Grinding wheels are changed through an opening in each side wall of a wet grinding chamber, and this door closes it against water and silicon slurry. Measured from the middle of the opening's lower edge, the opening is 362 mm wide and 155 mm high with 6 mm corners, in a wall 1.9 mm thick; a seal bead 3.5 mm wide, 353 × 146 mm over its outside, waits behind the door from 4.5 mm up, and a swing latch presses on the door's face 72 mm to one side and about 140 mm up. The door lies flush with the wall, is welded to a 340 mm friction hinge of 4 N·m along its lower edge, opens outward by 90° and must stay where it is left; it is opened by wet gloved hands, the same door serves both walls, and 60 are made a year.

A flat sheet is enough, because the hinge runs along its lower edge and the latch holds the upper one. It is 360 × 152.5 mm, which leaves 1 mm at the sides and top and 1.5 mm at the hinge. At 1.9 mm it matches the wall, so it lies flush outside and meets the bead inside. 304 stands the slurry and welds to the hinge.

The grip is part of the sheet: a tab 80 mm wide, folded outward to stand 18 mm proud. It needs no screw holes, which could leak. A slit 2 mm wide at each end frees the bend. The slits stop only 1 mm short of the bead's inner edge, so this is the place to watch for drips.

The door weighs about 0.85 kg. Lying open, it loads the hinge with 0.85 × 9.81 × 0.078 = 0.65 N·m, far below 4 N·m. The sheet is symmetrical, so one piece fits both walls.

CAD program (build123d, mm):

```python
"""Wheel door. Origin: on the outer face, 1 mm above the middle of the opening's lower edge and 0.5 mm below the door's own; y up, z outward."""

from build123d import *

SHEET, BEND = 1.9, 1.9  # cover sheet and its inside bend radius
BED_Z = 640
WORK_Z = 920
ADD, CUT = Mode.ADD, Mode.SUBTRACT
X = Vector(1, 0, 0)
Z = Vector(0, 0, 1)


class Bevel(float):
    """A chamfer, in the place of a corner's radius."""


def pair(half, middle=0):
    return middle - half, middle + half


def rect(w, h, r=0, at=((0, 0),)):
    with BuildSketch() as sketch:
        with Locations(*at):
            RectangleRounded(w, h, r) if r else Rectangle(w, h)
    return sketch.sketch


def outline(corners):
    """A polygon of corners (u, v), (u, v, radius) or (u, v, Bevel)."""
    with BuildSketch() as sketch:
        Polygon(*[c[:2] for c in corners], align=None)
        for c in corners:
            if len(c) > 2 and c[2]:
                (chamfer if isinstance(c[2], Bevel) else fillet)(sketch.vertices().sort_by_distance((c[0], c[1], 0))[0], c[2])
    return sketch.sketch


def folded(corners, t=SHEET, r=BEND):
    """The section of a bent sheet. The corners (u, v) or (u, v, inside radius) run along one face; the metal lies to their left."""
    points = [Vector(*c[:2]) for c in corners]
    lefts = [Z.cross((b - a).normalized()) for a, b in zip(points, points[1:])]
    near, far = [], []
    for c, p, before, after in zip(corners, points, lefts[:1] + lefts, lefts + lefts[-1:]):
        q, turn, inside = p + (before + after) * (t / (1 + before.dot(after))), before.cross(after).Z, c[2] if len(c) > 2 else r
        radii = (0, 0) if abs(turn) < 1e-6 else (inside + t, inside) if turn > 0 else (inside, inside + t)
        near.append((p.X, p.Y, radii[0]))
        far.append((q.X, q.Y, radii[1]))
    return outline(near + far[::-1])


def along_x(sketch, x0, x1, mode=ADD):
    """Extrudes a sketch in (y, z)."""
    extrude(Plane.YZ.offset(x0) * sketch, x1 - x0, dir=X, mode=mode)


def along_z(sketch, z0, z1, mode=ADD):
    """Extrudes a sketch in (x, y)."""
    extrude(Plane.XY.offset(z0) * sketch, z1 - z0, dir=Z, mode=mode)


def block(xs, ys, zs, mode=ADD):
    with Locations((sum(xs) / 2, sum(ys) / 2, sum(zs) / 2)):
        Box(abs(xs[1] - xs[0]), abs(ys[1] - ys[0]), abs(zs[1] - zs[0]), mode=mode)


WORK = WORK_Z - BED_Z
LID_Z = 462
HATCH_W = 360
HATCH_Z = (WORK + 15, LID_Z - 14)
HATCH_H = HATCH_Z[1] - HATCH_Z[0]

with BuildPart() as door:
    along_z(rect(HATCH_W, HATCH_H - 0.5, 5, [(0, HATCH_H / 2 + 0.25)]), -SHEET, 0)
    block(pair(42), (HATCH_H - 6, HATCH_H), (-SHEET, 0), CUT)
    along_x(folded([(HATCH_H - 10, -SHEET), (HATCH_H - 1, -SHEET), (HATCH_H - 1, 18)]), -40, 40)  # finger tab

result = door.part
```
